One arm carries each drive wheel of a restaurant robot, 400 arms a year, left and right, and swings 4° each way on a 12 mm pin lying 116 mm ahead of the wheel axis and 17 below it. The pin runs in two bushes, 16 mm outside with 1.85 mm flanges, in a fork with 54 mm between its cheeks and 15 under the pin's axis. A gearhead bolts to one side and a bearing housing to the other, each with a 40 mm spigot 3 long, by four common M5 screws on a 70 circle; between them the gearhead's shaft reaches in 20 mm and the axle 17, with 13 between for a coupling 30 across. The housing's inner bearing, 35 mm outside, lies in its spigot and needs the arm as its stop. Halfway to the pin a 24 mm spring round an 8 mm rod presses down with 196 N, while the tyre, 150 mm across and 69 mm to the side of the arm's middle, bears 140 N and pushes up to 107 N, driving or braking.

The coupling sets the width: 20 + 13 + 17 = 50 mm. That also fits the fork, since two flanges make it 53.7 mm in a 54 mm gap.

Aluminium bar, milled from three sides, suits 400 a year and holds both mounting faces and the hinge bore in line. The boss is 80 × 60 mm round the screws, and the arm is 26 mm deep. Both faces have the same 40 mm pilot bore, 3.3 mm deep, so the 3 mm spigots never bottom and the flanges seat. With equal faces, one part serves left and right. A 32 mm bore clears the coupling by 1 mm all round, and leaves a ledge of 1.5 mm that stops the bearing.

The spring stands in a pocket 25 mm wide and 2 deep. The rod's hole is 12 mm, because at 4° its ends shift up to 13 × sin 4° + 58 × (1 − cos 4°) = 1.05 mm against the rod. Bending there is 196 × 116 / 4 = 5,700 N mm, and braking adds 107 × (75 − 17) / 2 = 3,100: 8,800 N mm on 38 × 24 mm, or 2.4 MPa. Driving, the tyre bears 140 + 107 / 2 = 194 N and twists the arm by 194 × 69 = 13,400 N mm, about 3 MPa in shear. Aluminium bar bears many times that, so the bores decide the size, not strength.

CAD program (CadQuery, mm):

```python
"""Carriage. The trailing arm, alike on both sides; the gearmotor is on one face of its boss and the bearing housing on the other."""

import math
import cadquery as cq

CLEAR = {3: 3.4, 4: 4.5, 5: 5.5, 6: 6.6, 8: 9}
AXLE_Z = 75
GEAR_PILOT = 40
GEAR_HOLES = 35 / math.sqrt(2)
CARRIAGE, CARRIAGE_BORE, SWING_ARM = (50, 80, 60), 32, 26  # its boss; way for the coupling; depth of its arm
PIVOT_Y = -116
PIVOT_Z = AXLE_Z - (CARRIAGE[2] - SWING_ARM) / 2
SPIGOT = 3
PILOT_DEPTH = SPIGOT + 0.3  # housing and gearhead seat on their flanges alone; the floor of the pilot bore stops the inner bearing
BUSH = (16, 20)
ROD_Y = PIVOT_Y / 2
ROD_HOLE = 12
SPRING_POCKET = (25, 2)

LEAD_IN = 0.5
PIVOT = (PIVOT_Y, PIVOT_Z - AXLE_Z)  # y and z from the axle

width, depth, height = CARRIAGE
arm_top = PIVOT[1] + SWING_ARM / 2
arm_end = PIVOT_Y - SWING_ARM / 2

right = cq.Workplane("YZ", origin=(width / 2, 0, 0))
left = cq.Workplane("ZY", origin=(-width / 2, 0, 0))
top = cq.Workplane("XY", origin=(0, 0, arm_top))

carriage = (
    cq.Workplane("YZ")
    .polyline([
        (depth / 2, -height / 2),
        (depth / 2, height / 2),
        (-depth / 2, height / 2),
        (-depth / 2, arm_top),
        (arm_end, arm_top),
        (arm_end, -height / 2),
    ])
    .close()
    .extrude(width / 2, both=True)
    .copyWorkplane(right)
    .pushPoints([(0, 0)])
    .cboreHole(CARRIAGE_BORE, GEAR_PILOT, PILOT_DEPTH)
    .copyWorkplane(left)
    .pushPoints([(0, 0)])
    .cboreHole(CARRIAGE_BORE, GEAR_PILOT, PILOT_DEPTH)
    .copyWorkplane(right)
    .pushPoints([PIVOT])
    .hole(BUSH[0])
    .faces("<X or >X")
    .edges("%CIRCLE")
    .chamfer(LEAD_IN)
    .copyWorkplane(right)
    .rarray(2 * GEAR_HOLES, 2 * GEAR_HOLES, 2, 2)
    .hole(CLEAR[5])
    .copyWorkplane(top)
    .pushPoints([(0, ROD_Y)])
    .cboreHole(ROD_HOLE, *SPRING_POCKET)
)

result = carriage
```
